Thin gear wheels in a dial gauge need a firm, true seat on their arbors. Each gauge has two such places, so we use 16,000 a year of one common piece. Measure forward from the arbor's shoulder, which is at least 3 mm across. The arbor's seat is 2.02 mm in diameter. The brass wheel is 0.4 mm thick with a 3.0 mm bore, and its rear face must lie at 1.4 mm. A fixed plate begins at 2.6 mm; end play lets one arbor move 0.1 mm towards it, and the other 0.3 mm. On one of the two arbors, a bronze hairspring 0.5 mm wide is soldered round the piece, centred at 0.5 mm; its inner wrap is 4.04 mm across. The torque is about 0.3 N mm. The wheel must not work loose or run out of true.

A 0.4 mm wheel pressed straight on its arbor would have almost no length to keep it square. This collet gives it a 4 mm flange to lie against and a 2 mm bore that grips the arbor 0.02 mm tight.

The flange is 1.4 mm long, so pressing it up to the shoulder puts the wheel at its height. Its outside leaves a 0.02 mm seam for the hairspring's solder, and the 0.2 mm chamfer ends before the strip begins.

A 3 mm sleeve passes through the wheel and stands 0.41 mm proud. Staking spreads it into a rim 3.5 mm across and 0.25 mm thick, over a pin that keeps the bore to size. The rim stands 0.55 mm from the plate, and still clears it by 0.25 mm when the arbor with more end play comes fully forward. Staking needs a ductile metal, so the collet is turned from unleaded C260 brass and not from the free-cutting grade.

The part in CadQuery (millimetres):

```python
"""Collet. z = 0 is the wheel's front face, 1.8 mm forward of the arbor's shoulder; +Z points back to the shoulder."""

import cadquery as cq

PLAY = 0.1
PLATE_Z = 7
RIM_T = 0.25
WHEEL_Z = 5.8
WHEEL_T = 0.4
WHEEL_BORE = 3
COLLAR_T = 0.3
PILLAR_H = 3
COLLET_D = 4
COLLET_BORE = 2
COLLET_RIM = 3.5
ARBOR_BACK = PLATE_Z - PILLAR_H + PLAY
COLLET_Z = ARBOR_BACK + COLLAR_T


def rod(d, z0, z1):
    """A round step of the part being built, along Z."""
    return cq.Workplane("XY", origin=(0, 0, z0)).circle(d / 2).extrude(z1 - z0)


flange_d = COLLET_D
flange_t = WHEEL_Z - COLLET_Z
grip = WHEEL_T
bore = COLLET_BORE
sleeve_d = WHEEL_BORE
rim_d = COLLET_RIM

result = (
    rod(flange_d, grip, grip + flange_t)
    .faces(">Z").edges().chamfer(0.2)
    .union(rod(sleeve_d, 0, grip))
    .union(rod(rim_d, -RIM_T, 0))
    .faces(">Z").workplane(origin=(0, 0, 0))
    .hole(bore)
)
```
